This plate ties the two side plates of a small tracked robot together near the front and carries its battery, indoors and dry; 2,000 are needed a year. Take as datum the plate's top face, midway between the side plates and midway between their holes: the side plates' inner faces stand 137 mm apart, and each has two 3.4 mm holes, 7.5 mm below the top face and 10 mm ahead of and behind the datum. The battery measures 68 x 37 x 19 mm, weighs 98 g, lies lengthwise across the robot with its middle 32 mm to one side and 1 mm behind the datum, and must slide out to the rear. Self-adhesive hook-and-loop tape, 50 x 20 mm and 2 mm thick when closed, holds it to the plate under its middle.

The load is small, so the job is to hold the side plates at their distance and give the battery a flat bed. One piece of 1.5 mm stainless 304 does both. It is laser cut, with a tab bent down at each end, which needs no dedicated tooling at 2,000 a year and no coating.

The plate is 63 mm from front to rear, so the 37 mm battery lies fully on it. No edge is turned up at the rear, which leaves the way out free.

The tabs reach 12 mm below the top face and take M3 screws with nuts. The bend ends 3 mm down, and a nut's corner reaches up to 7.5 - 3.2 = 4.3 mm, so the nut sits on flat metal. Below the hole 2.8 mm of tab remains.

The plate also has four slots 3.4 mm wide and two 19 mm holes. One of the holes lies under the tape, which keeps about 740 of its 1,000 mm² to stick to.

The part in FreeCAD (millimetres):

```python
"""Floor plate. Its top face lies at z = 0 and y runs to the rear; the brief's datum is at y = -75."""

import FreeCAD as App
import Part
from FreeCAD import Vector
from math import cos, radians, sin

SHEET = 1.5
HULL_HALF = 70
INNER_HALF = HULL_HALF - SHEET
M3_CLEAR = 3.4
SLOT_W = 3.4
TAB_SCREW, TAB_DEPTH = 7.5, 12  # below the face of a cross plate
FLOOR_Y = (-106, -43)
FLOOR_SCREWS = (-85, -65)
FLOOR_ROWS = (-94.5, -53.5)


def slots(ends, width=SLOT_W):
    """Slots between pairs of end centres."""
    wires = []
    for a, b in ends:
        a, b = Vector(*a), Vector(*b)
        along = (b - a).normalize() * (width / 2)
        across = Vector(-along.y, along.x, 0)
        wires.append(Part.Wire([
            Part.LineSegment(a + across, b + across).toShape(),
            Part.Arc(b + across, b + along, b - across).toShape(),
            Part.LineSegment(b - across, a - across).toShape(),
            Part.Arc(a - across, a - along, a + across).toShape(),
        ]))
    return wires


def circles(places, d):
    return [Part.Wire([Part.makeCircle(d / 2, Vector(x, y, 0))]) for x, y in places]


def bend(start, along, out, length, t, r):
    """A right-angle bend. It leaves the outer face of the sheet at start, heading out, and turns toward out x along."""
    turn = out.cross(along)
    centre = start + turn * (r + t)

    def point(radius, angle):
        a = radians(angle)
        return centre + out * (radius * sin(a)) - turn * (radius * cos(a))

    profile = Part.Wire([
        Part.Arc(point(r + t, 0), point(r + t, 45), point(r + t, 90)).toShape(),
        Part.LineSegment(point(r + t, 90), point(r, 90)).toShape(),
        Part.Arc(point(r, 90), point(r, 45), point(r, 0)).toShape(),
        Part.LineSegment(point(r, 0), point(r + t, 0)).toShape(),
    ])
    return Part.Face(profile).extrude(along * length)


CROSS_HALF = INNER_HALF - 2 * SHEET  # where the bends of a cross plate begin


def cross_plate(face, span, screws, t=SHEET, screw_depth=TAB_SCREW, depth=TAB_DEPTH):
    """A plate between the side plates: its face at z = 0, and a tab bent down at each end."""
    plate = face.extrude(Vector(0, 0, -t))
    length = span[1] - span[0]

    tab = Part.makeBox(t, length, depth - 2 * t, Vector(INNER_HALF - t, span[0], -depth))
    corners = [e for e in tab.Edges
               if e.BoundBox.ZMax < -depth + 0.01 and e.BoundBox.YLength < 0.01]
    tab = tab.makeFillet(2, corners)
    for y in screws:
        tab = tab.cut(Part.makeCylinder(M3_CLEAR / 2, t + 2,
                                        Vector(INNER_HALF - t - 1, y, -screw_depth), Vector(1, 0, 0)))
    tab = tab.fuse(bend(Vector(INNER_HALF - 2 * t, span[1], 0), Vector(0, -1, 0), Vector(1, 0, 0), length, t, t))

    return plate.multiFuse([tab, tab.mirror(Vector(0, 0, 0), Vector(1, 0, 0))]).removeSplitter()


def slot_pairs(rows, inner, outer):
    return slots([((side * inner, y), (side * outer, y)) for side in (1, -1) for y in rows])


front, rear = FLOOR_Y
outline = Part.makePolygon([
    Vector(-CROSS_HALF, front, 0),
    Vector(CROSS_HALF, front, 0),
    Vector(CROSS_HALF, rear, 0),
    Vector(-CROSS_HALF, rear, 0),
    Vector(-CROSS_HALF, front, 0),
])
openings = slot_pairs(FLOOR_ROWS, 7, 54)
openings += circles([(side * 50, sum(FLOOR_ROWS) / 2) for side in (1, -1)], 19)
face = Part.Face([outline] + openings, "Part::FaceMakerBullseye")

result = cross_plate(face, (front + 5, rear), FLOOR_SCREWS)
Part.show(result)
```
